- Joins the two side plates of a robot's forearm at the elbow, and holds the elbow's shaft.
- Datum: the middle between the plates, on the shaft's axis.
- Plates: 8 thick, inner faces at ±24, each with a 32 mm bore and countersunk holes for four M5 on a 48 circle, the first at 45°. Round the bore they are 88 across.
- Shaft: 24.99 mm, slid in from one side after the forearm is closed.
- Spacer rings, with end faces 30 mm across, press on this part at ±32 when the shaft's locknut is tightened.
- Load: up to 11.4 kN across the shaft, from the link that drives the forearm.
- 300 a year; oil mist outside.

The shaft has to slide through two plates in line, and separate bores in two thin plates would not guarantee that. One turned piece carries the whole 25 mm bore. Its spigots, 0.04 mm under 32 mm, pass through both plates and line them up.

The spigots end flush with the plates' outer faces, at ±32. The spacer rings' end faces are smaller than the spigots, so the locknut's force runs through the hub and never squeezes the plates.

Between the plates the body is 58 mm across and 48 mm long. That gives the plates a broad shoulder and room for four M5 threads in each end, 14 mm deep.

The shaft bears over 64 mm: 11.4 kN ÷ (25 × 64 mm²) = 7 N/mm². Aluminium 6061-T6 carries that easily, and it keeps weight off the elbow. The piece is turned and bored from bar, then tapped.

CAD program (FreeCAD, mm):

```python
"""Elbow hub."""

from math import cos, radians, sin

import FreeCAD as App
import Part
from FreeCAD import Vector

PITCH = {3: 0.5, 4: 0.7, 5: 0.8, 6: 1, 8: 1.25, 10: 1.5, 16: 2}
CORE = {3: 2.5, 4: 3.3, 5: 4.2, 6: 5, 8: 6.8, 10: 8.5, 16: 14}
LEAD_IN = 0.5
PLAY = 0.04  # comes off a spigot that slides into its seat
ELBOW_BEARING = (25, 47, 15)
FORE_T = 8
FORE_GAP = 48
ELBOW_HUB = 58
ELBOW_SPIGOT = 32
ELBOW_HUB_SCREWS = (4, 48, 45)
FORE_W = FORE_GAP / 2 + FORE_T


def polar(radius, angle):
    return radius * cos(radians(angle)), radius * sin(radians(angle))


def ring(count, circle, first=0):
    """The places of a bolt circle."""
    return [polar(circle / 2, first + 360 * k / count) for k in range(count)]


def section(*points):
    """Half the section of a round piece, from (diameter, z) or (diameter, z, chamfer)."""
    corners = [Vector(point[0] / 2, 0, point[1]) for point in points]
    outline = []
    for i, point in enumerate(points):
        here = corners[i]
        if len(point) == 3:
            for other in (corners[i - 1], corners[(i + 1) % len(corners)]):
                along = (other - here).normalize()
                outline.append(here + along * point[2])
        else:
            outline.append(here)
    return Part.Face(Part.makePolygon(outline + [outline[0]]))


def drilled(diameter, depth, place, up):
    return Part.makeCylinder(diameter / 2, depth, place, Vector(0, 0, -up))


def tapped(size, depth, place, up):
    """A thread whose core is drilled three pitches deeper."""
    thread = drilled(size, depth, place, up)
    return thread.fuse(drilled(CORE[size], depth + 3 * PITCH[size], place, up))


outside = ELBOW_HUB
spigot = ELBOW_SPIGOT
bore = ELBOW_BEARING[0]
screws = ELBOW_HUB_SCREWS

half, pilot = FORE_GAP / 2, spigot - PLAY
hub = section(
    (bore, -FORE_W, LEAD_IN), (pilot, -FORE_W, LEAD_IN), (pilot, -half), (outside, -half, LEAD_IN),
    (outside, half, LEAD_IN), (pilot, half), (pilot, FORE_W, LEAD_IN), (bore, FORE_W, LEAD_IN),
).revolve(Vector(0, 0, 0), Vector(0, 0, 1), 360)
for up in (-1, 1):
    for x, y in ring(*screws):
        hub = hub.cut(tapped(5, 14, Vector(x, y, up * half), up))

result = hub.removeSplitter()
Part.show(result)
```
